Between the 220 V and 110 V windings of an isolating transformer there has to be a layer that keeps them apart for life. The inner winding measures 88.9 x 63.2 mm outside, with 9.7 mm corners and short faces that bow out 1 mm. The outer winding, of 1.9 mm wire, is laid under tension directly on this part.

Both windings stop 3.5 mm short of the coil's ends, and the coil is 65 mm tall. The window has room for up to 1.3 mm of thickness here. The two windings must hold 2.5 kV from each other for one minute, with a surface path of at least 7 mm. The coil is class 130, and is varnished and baked. Plan for 5,000 a year.

I wind this layer from aramid paper straight onto the inner winding, so it follows the bowed faces without a separate former. Several turns make up the thickness, and a flaw in one turn is covered by the next. Aramid suits class 130 and takes varnish.

The thickness is 0.6 mm, under half of the room available. The 2.5 kV test then puts 4.2 kV/mm across the paper. More thickness would push the outer winding towards the core and lengthen every turn of it.

Height matters more than thickness for the surface path. The barrier runs the full 65 mm of the coil, so it stands 3.5 mm past the wire at each end. The path from one winding over the edge to the other is 3.5 + 0.6 + 3.5 = 7.6 mm.

The model, in build123d:

```python
"""Barrier."""

from math import sqrt
from typing import NamedTuple
from build123d import *

TONGUE = 44.4
WINDOW_H = 1.5 * TONGUE
STACK = 68  # gauged under pressure, to half a sheet
WINDOW_PLAY = 0.5  # at each end, so that the E and I stacks close on each other
LINER_T = 0.3
WRAP_H = WINDOW_H - 2 * WINDOW_PLAY
COIL_H = WRAP_H - 2 * LINER_T
TUBE_PLAY, WEDGE_GAP = 0.45, 0.5  # a flangeless tube with the EI bobbin's bore: 0.9 over the tongue, 1 over the stack
TUBE_R, TUBE_T = 0.8, 1.2
BARRIER_T = 0.6
LAYER_PAPER, WIRE_ENAMEL = 0.13, 0.08  # a paper between two layers, and what enamel adds to a wire's diameter
BULGE = 1.05  # layers don't lie dead flat on the coil's sides
SLEEVE_WALL = 0.4  # glass sleeving on all four winding ends
CORNER_X = STACK / 2 + WEDGE_GAP - TUBE_R
CORNER_Y = TONGUE / 2 + TUBE_PLAY - TUBE_R


class Turn(NamedTuple):
    """One face of the coil in plan: its radius round the tube's corners, and how far it bows out at both noses."""
    r: float
    bow: float

    def grown(self, by, bow=0):
        return Turn(self.r + by, self.bow + bow)

    @property
    def nose_r(self):
        return self.r + (CORNER_Y**2 + self.bow**2) / (2 * self.bow)

    def x(self, y=0):
        sag = self.nose_r - sqrt(self.nose_r**2 - y**2) if self.bow else 0
        return CORNER_X + self.r + self.bow - sag


class Winding(NamedTuple):
    inner: Turn
    bow: float
    layers: int
    turns: int
    wire: float
    bend: float  # radius of its ends' middle line: over two diameters, so that the enamel stretches less than a quarter
    volts: float
    amps: float

    @property
    def build(self):
        return BULGE * (self.layers * (self.wire + WIRE_ENAMEL) + (self.layers - 1) * LAYER_PAPER)

    @property
    def sleeve_bore(self):
        return round(self.wire + WIRE_ENAMEL, 1)

    @property
    def sleeve_d(self):
        return self.sleeve_bore + 2 * SLEEVE_WALL

    def at(self, layer):
        """The face that lies over so many layers."""
        return self.inner.grown(self.build * layer / self.layers, self.bow * layer / self.layers)

    @property
    def outer(self):
        return self.at(self.layers)


BORE = Turn(TUBE_R, 0)
PRIMARY = Winding(BORE.grown(TUBE_T), bow=1, layers=5, turns=205, wire=1.29, bend=3, volts=220, amps=4.4)  # 16 AWG
SECONDARY = Winding(PRIMARY.outer.grown(BARRIER_T), bow=1.5, layers=4, turns=107, wire=1.9, bend=4, volts=115, amps=8.2)


def plan(turn):
    """All that lies inside a turn."""
    side = CORNER_Y + turn.r
    with BuildSketch(mode=Mode.PRIVATE) as inside:
        if turn.bow:
            knee_y = CORNER_Y * turn.nose_r / (turn.nose_r - turn.r)
            knee_x = turn.x(knee_y)
            with BuildLine():
                Line((0, side), (CORNER_X, side))
                RadiusArc((CORNER_X, side), (knee_x, knee_y), turn.r)
                RadiusArc((knee_x, knee_y), (knee_x, -knee_y), turn.nose_r)
                RadiusArc((knee_x, -knee_y), (CORNER_X, -side), turn.r)
                Line((CORNER_X, -side), (0, -side))
                mirror(about=Plane.YZ)
            make_face()
        else:
            RectangleRounded(2 * turn.x(), 2 * side, turn.r)
    return inside.sketch


def band(inner, outer):
    return plan(outer) - plan(inner)


inner = PRIMARY.outer
outer = SECONDARY.inner
height = COIL_H

with BuildPart(mode=Mode.PRIVATE) as ring:
    with BuildSketch():
        add(band(inner, outer))
    extrude(amount=height / 2, both=True)

result = ring.part
```
